- Closes the prism room of a microscope's viewing head and carries a camera tube.
- Datum: optical axis, on the body's top face.
- Body: top face x = ±66, y = -93 to 30; opening x = ±50, y = -84 to 20. M3 threads at (±57, -80) and (±57, 22).
- Tube: stands on the axis on a 33 mm shoulder. Its M24 x 0.75 thread starts 1.2 mm below the shoulder and is 4.3 mm long.
- The prisms' top lies 15.5 mm below the datum.
- Load: 1 kg camera; a 30 N knock 80 mm up.
- No dust or stray light may enter. The operator's hands touch it.
- 120 a year.

A flat plate does the job, so it is milled from 6061 and painted. It covers the body's top face, stopping about 1 mm short of the front edge, and overlaps the opening by at least 8 mm all round. That keeps out dust and light without a gasket.

The tube decides the thickness. At 4.5 mm the lid gives its thread 3 mm, or four turns, below the unthreaded neck. A knock of 30 N at 80 mm makes 2.4 N m. Against the shoulder's 16.5 mm radius the thread pulls with 145 N, which four turns at 24 mm diameter carry easily. The thread's end stands 1 mm proud inside, far from the prisms.

Four countersunk M3 screws leave the top smooth under the hand; their heads need only 1.9 mm of the depth.

The part in build123d (millimetres):

```python
"""Binocular lid."""

from functools import cache
from math import dist
from build123d import *

ADD, CUT = Mode.ADD, Mode.SUBTRACT
UP, DOWN, RIGHT, LEFT, BACK, FRONT = (0, 0, 1), (0, 0, -1), (1, 0, 0), (-1, 0, 0), (0, 1, 0), (0, -1, 0)
TURN = {UP: Rot(0, 0, 0), DOWN: Rot(180, 0, 0), RIGHT: Rot(0, 90, 0), LEFT: Rot(0, -90, 0), BACK: Rot(-90, 0, 0), FRONT: Rot(90, 0, 0)}
STANDING = (Align.CENTER, Align.CENTER, Align.MIN)


def pm(half, middle=0):
    return middle - half, middle + half


def grid(us, vs):
    return [(u, v) for u in us for v in vs]


def rect(x0, x1, y0, y1, r=0):
    return [(x0, y0, r), (x1, y0, r), (x1, y1, r), (x0, y1, r)]


def at_z(pattern, z):
    return [(x, y, z) for x, y in pattern]


def aim(points, way=UP, frames=(Location(),)):
    """Places at the points of each frame, their z axes along the way."""
    return [frame * Pos(*p) * TURN[way] for frame in frames for p in points]


CLEARANCE = {2: 2.4, 2.5: 2.9, 3: 3.4, 4: 4.5, 5: 5.5, 6: 6.6, 8: 9}
BINOCULAR_LID_T = 4.5
BINOCULAR_HOLES = grid(pm(57), (-80, 22))


def section(axis, at):
    return {"x": Plane.YZ.offset(at), "y": Plane.XZ.offset(-at), "z": Plane.XY.offset(at)}[axis]


def outline(points, plane=Plane.XY):
    """A sketch through the corners (u, v) or (u, v, radius)."""
    with BuildSketch(plane) as sketch:
        with BuildLine():
            Polyline(*[p[:2] for p in points], close=True)
        make_face()
        for r in sorted({p[2] for p in points if len(p) > 2 and p[2]}):
            fillet([v for v in sketch.vertices() if any(p[2:] == (r,) and dist(p[:2], (v.X, v.Y)) < 1e-4 for p in points)], r)
    return sketch.sketch


def push(sketch, length, axis, mode):
    extrude(sketch, length, dir={"x": RIGHT, "y": BACK, "z": UP}[axis], mode=mode)


def slab(points, start, end, axis="z", mode=ADD):
    """An outline extruded along an axis; it is drawn in (x, y), (x, z) or (y, z)."""
    push(outline(points, section(axis, start)), end - start, axis, mode)


def rods(d, length, points, way=UP, mode=ADD):
    with Locations(*aim(points, way)):
        Cylinder(d / 2, length, align=STANDING, mode=mode)


def disc(d, z0, z1, mode=ADD):
    rods(d, z1 - z0, [(0, 0, z0)], UP, mode)


def drill(d, depth, points, way=DOWN):
    rods(d, depth, points, way, CUT)


def sunk_holes(m, depth, points, way=DOWN):
    """Holes for ISO 10642 heads."""
    drill(CLEARANCE[m], depth, points, way)
    with Locations(*aim(points, way)):
        Cone(1.12 * m, m / 2, 0.62 * m, align=STANDING, mode=CUT)


@cache
def make_binocular_lid():
    with BuildPart() as p:
        t = BINOCULAR_LID_T
        slab(rect(-66, 66, -92, 30, 2), 0, t)
        disc(24, 0, t, CUT)
        sunk_holes(3, t, at_z(BINOCULAR_HOLES, t))
    return p.part


result = make_binocular_lid()
```
